Four of these hang a load tray from the beams of a flying carrier, and prop the beams up when it lands. Four are needed a year.

Measured from the tray's top face:
- The beam's underside lies 365.8 mm above.
- An M4 screw comes up through the tray and reaches 8 mm past its face.
- An M4 screw comes down through the beam and reaches 10.5 mm past its underside.
- Pull in flight: 20 N.
- Push in a bad landing on one side: 400 N on a single post.
- Parcels slide past, so nothing may stick out. The hall is dry.

Buckling decides the diameter, since the pull is trifling. A 7 mm aluminium rod, 365.8 mm long and taken as pinned at both ends, buckles at π² x 69,000 x 118 / 365.8² = 600 N, against 400 N. A 6 mm rod would give way at about 324 N.

The rod also has to hold an M4 thread in each end, and 7 mm leaves 1.5 mm of wall round it. Both threads are 12 mm deep, so the longer screw doesn't bottom and the post can go in either way up. The drill runs 2.5 mm deeper to give the tap room.

It is faced to length and tapped on the lathe, with 0.3 mm chamfers on the ends. The outside stays plain, so parcels have nothing to catch on.

CAD program (CadQuery, mm):

```python
"""Tray post."""

from math import radians, tan
import cadquery as cq

CARD = 1.2
ARM_H = 25
ARM_TOP = 400
ARM_BOTTOM = ARM_TOP - ARM_H
THIN_PLY = 4
POST_D = 7
POST_THREAD = 12
TRAY_Z = CARD + THIN_PLY
TRAY_TOP = TRAY_Z + THIN_PLY
POST_L = ARM_BOTTOM - TRAY_TOP


def tapped_rod(d, length, thread, depth):
    """A round spacer with a blind thread in each end; the drill goes at least three pitches deeper."""
    core, extra = {3: (2.5, 1.5), 4: (3.3, 2.5)}[thread]
    point = core / 2 / tan(radians(59))
    end = [
        (0, depth + extra + point),
        (core / 2, depth + extra),
        (core / 2, depth),
        (thread / 2, depth),
        (thread / 2, 0),
        (d / 2 - 0.3, 0),
        (d / 2, 0.3),
    ]
    return (
        cq.Workplane("XZ")
        .polyline(end + [(r, length - z) for r, z in reversed(end)])
        .close()
        .revolve(360, (0, 0, 0), (0, 1, 0))
    )


def make_tray_post():
    return tapped_rod(POST_D, POST_L, 4, POST_THREAD)


result = make_tray_post()
```
